This is the fixed track of a miniature linear guide. Heights count from its foot, widths from its centre plane.

1. Size, fixed by the guide standard: 9 mm wide, 6.5 mm high, 299 mm long.
2. Bed: 15 M3 threads at 20 mm pitch, the first 9.5 mm from the end. ISO 4762 M3 x 8 screws, heads 5.5 mm across and 3 mm high, must sit below the top.
3. Carriage: 2 mm balls roll along both sides, centred 4.85 mm out and 4.5 mm up. They press at 45 degrees, upward or downward.
4. A 0.4 mm wire travels with the carriage beside each row, centred 3.58 mm out and 4.5 mm up. It must not touch.
5. Rubber lips wipe the top, sides and ball tracks. Balls and lips enter from either end.
6. Static load: 4.02 kN down, up or sideways. Down or up, about 30 balls share it; sideways, one row takes it, each ball pressing upward and downward at once.
7. Humid workshops; 50,000 a year.

Ball contacts in humid air call for a stainless steel that hardens, so I choose 440C. Drawn profile is cut to length, drilled and slotted, then hardened, straightened and ground; all holes are made while it is soft.

Each side has a Gothic arch groove: two 1.1 mm arcs, 0.55 of the ball's diameter, with centres offset 0.07 mm to put contact at 45 degrees.

The wire runs in a slot 0.6 mm wide, with 0.1 mm free on each side and 0.08 mm behind. Its floor lies 3.3 mm out. The screw heads need 6 mm counterbores, so only 0.3 mm of steel remains between the two. I make the slot's floor round to spare that web a sharp corner.

The counterbores are 3.5 mm deep: heads sink 0.5 mm and clamp 3 mm of steel. Their mouths are chamfered to 6.3 mm for the lips, and the groove ends are chamfered for balls and lips.

The part in build123d (millimetres):

```python
"""Rail."""

from math import sqrt
from build123d import *

RAIL_L, RAIL_W, RAIL_H = 299, 9, 6.5  # nominal length 300
RAIL_CHAMFER = 0.3
HOLES, HOLE_PITCH, HOLE_D = 15, 20, 3.5
CBORE_D, CBORE_DEPTH, CBORE_MOUTH = 6, 3.5, 6.3  # the mouths are chamfered for the seal lips
GROOVE_LEAD = 0.2  # chamfer of the grooves' ends, for balls and seal lips
BALL_D = 2  # drawn without play, which is set by picking balls in micrometre steps
RACE_Y, RACE_Z = 4.85, 4.5  # centre line of a loaded row
ARC_R = 0.55 * BALL_D  # flanks of the Gothic arch, calculated at 3 kN dynamic and 4.4 kN static
ARC_OFFSET = (ARC_R - BALL_D / 2) / sqrt(2)  # contact at 45 degrees
SLOT_W, SLOT_Y = 0.6, 3.6  # wire slot in the rail: width, and centre of its round floor
ON_FOOT = (Align.CENTER, Align.MIN)
STANDING = (Align.CENTER, Align.CENTER, Align.MIN)


def both_sides(y, z):
    return Locations((y, z), (-y, z))


def end_faces(length):
    return Locations(*[Plane((end * length / 2, 0, 0), x_dir=(0, end, 0), z_dir=(end, 0, 0)) for end in (1, -1)])


def raceways(toward, stock=0):
    """Both Gothic arch grooves: toward is -1 for the rail's and 1 for the carriage's."""
    with BuildSketch() as arch:
        with Locations((RACE_Y - toward * ARC_OFFSET, RACE_Z - ARC_OFFSET)):
            Circle(ARC_R - stock)
        with Locations((RACE_Y - toward * ARC_OFFSET, RACE_Z + ARC_OFFSET)):
            Circle(ARC_R - stock, mode=Mode.INTERSECT)
        mirror(about=Plane.YZ)
    return arch.sketch


def slots(floor_y, width):
    """Round-bottomed, from the centre of each loaded row."""
    with BuildSketch() as pair:
        with both_sides((RACE_Y + floor_y) / 2, RACE_Z):
            SlotCenterToCenter(abs(RACE_Y - floor_y), width)
    return pair.sketch


def rail_section(stock=0):
    """Without the wire slots. stock lies on the faces that are ground; the chamfers are drawn to size."""
    with BuildSketch() as section:
        with Locations((0, -stock)):
            Rectangle(RAIL_W + 2 * stock, RAIL_H + 2 * stock, align=ON_FOOT)
        chamfer(section.vertices(), RAIL_CHAMFER + 2 * stock)
        add(raceways(-1, stock), mode=Mode.SUBTRACT)
    return section.sketch


with BuildPart() as rail:
    with BuildSketch(Plane.YZ):
        add(rail_section())
        add(slots(SLOT_Y, SLOT_W), mode=Mode.SUBTRACT)
    extrude(amount=RAIL_L / 2, both=True)
    with BuildPart(mode=Mode.INTERSECT) as ends:
        Box(RAIL_L, RAIL_W, RAIL_H, align=STANDING)
        chamfer(ends.edges().filter_by(Axis.X, reverse=True), RAIL_CHAMFER)
    with BuildSketch(*end_faces(RAIL_L).locations):
        with both_sides(RACE_Y, RACE_Z):
            RegularPolygon(BALL_D / 2 + GROOVE_LEAD, 4, major_radius=False)
    extrude(amount=-BALL_D / 4, taper=45, mode=Mode.SUBTRACT)
    with Locations((0, 0, RAIL_H)), GridLocations(HOLE_PITCH, 0, HOLES, 1):
        CounterBoreHole(HOLE_D / 2, CBORE_D / 2, CBORE_DEPTH)
        CounterSinkHole(CBORE_D / 2, CBORE_MOUTH / 2, CBORE_DEPTH, 90)

result = rail.part
```
